Dirt enters a pool robot's filter basket from below, through a mouth that must shut when the flow stops, or the dirt falls out again.
- The mouth is 134 × 22 mm, in the flat top of a plastic chimney, 2 mm thick.
- Three 4 mm holes lie 56 mm apart, in a line 15.5 mm from the mouth's centreline, for whatever holds the valve.
- In cleaning, about 13 m³/h must lift it with little loss.
- To steer, the pump runs backward, and 3.6 kPa presses the valve down onto the mouth. It must neither leak much nor be forced through.
- It is fitted by hand, without screws.
- Chlorinated water, leaves and sand.
- One per robot, 20,000 a year.

A flap that is its own hinge has no pin for sand to jam, so I mould it in EPDM, which stands chlorine.

The two directions of flow ask for opposite things. Upward flow wants a limp hinge, so the sheet is 1.5 mm thick along the pegs. Reverse pressure puts 134 × 22 mm × 0.0036 MPa = 10.6 N on the mouth, which could fold so thin a sheet into it. The free half is therefore 3 mm thick, about eight times as stiff. The extra thickness is on top, and the underside stays flat to seal.

The flap measures 143 × 35 mm and laps the mouth by 4.5 mm at each end and 2.5 mm at its free edge. Three 4 mm pegs have barbs 1.4 mm wider than their holes, and each is pulled through by a tail 3 mm thick and 20 mm long. A tapered tip alone, 2.4 mm thick at its end, would enter its hole by only 1.6 mm before the barb jams, and the wall is 2 mm thick, so nothing would come out below to grip. With the tail, 19 mm do. It is cut off at the barb after fitting, so that no leaves catch on it.

CAD program (CadQuery, mm):

```python
"""Inlet flap. Its thin half is the hinge; its thick half keeps it from being pressed through the mouth when the pump runs backward.
z = 0 is the underside, which lies on the chimney; y = 0 is the flap's middle, and the mouth's centreline is at y = -4."""

import cadquery as cq

INTAKE_W = 136
INTAKE_L = 28
PEG_PITCH, PEG_D, FLAP_T = 28, 4, 1.5  # half the pegs' spacing, their diameter, and the sheet's thickness
PEG_TAIL_D, PEG_TAIL_L = 3, 20  # each peg is pulled through by its tail, which is then cut off
FLAP_PAD_T = 3  # the inlet flap's free half
BASKET_WALL = 2


def oblong(width, length, radius):
    return cq.Sketch().rect(width, length).vertices().fillet(radius).reset()


def barbed_peg(wall):
    """A barbed peg that is pulled through a wall."""
    r = PEG_D / 2
    tip, end = -wall - 3, -wall - 3 - PEG_TAIL_L
    return (
        cq.Workplane("XZ")
        .polyline([(0, 0.5), (r, 0.5), (r, -wall), (r + 0.7, -wall), (PEG_TAIL_D / 2, tip), (PEG_TAIL_D / 2, end), (0, end)])
        .close()
        .revolve(360, (0, 0), (0, 1))
    )


FLAP_PEGS = [(k * 2 * PEG_PITCH, INTAKE_L / 2 - 2.5) for k in (-1, 0, 1)]

width, length = INTAKE_W + 7, INTAKE_L + 7
inset = 0.5

flap = cq.Workplane("XY").placeSketch(oblong(width, length, 8)).extrude(FLAP_T)

pad = (
    cq.Workplane("XY", origin=(0, -length / 4, FLAP_T))
    .placeSketch(oblong(width - 2 * inset, length / 2 - 2 * inset, 8 - inset))
    .extrude(FLAP_PAD_T - FLAP_T, taper=30)
)
flap = flap.union(pad)

peg = barbed_peg(BASKET_WALL)
for x, y in FLAP_PEGS:
    flap = flap.union(peg.translate((x, y, 0)))

result = flap
```
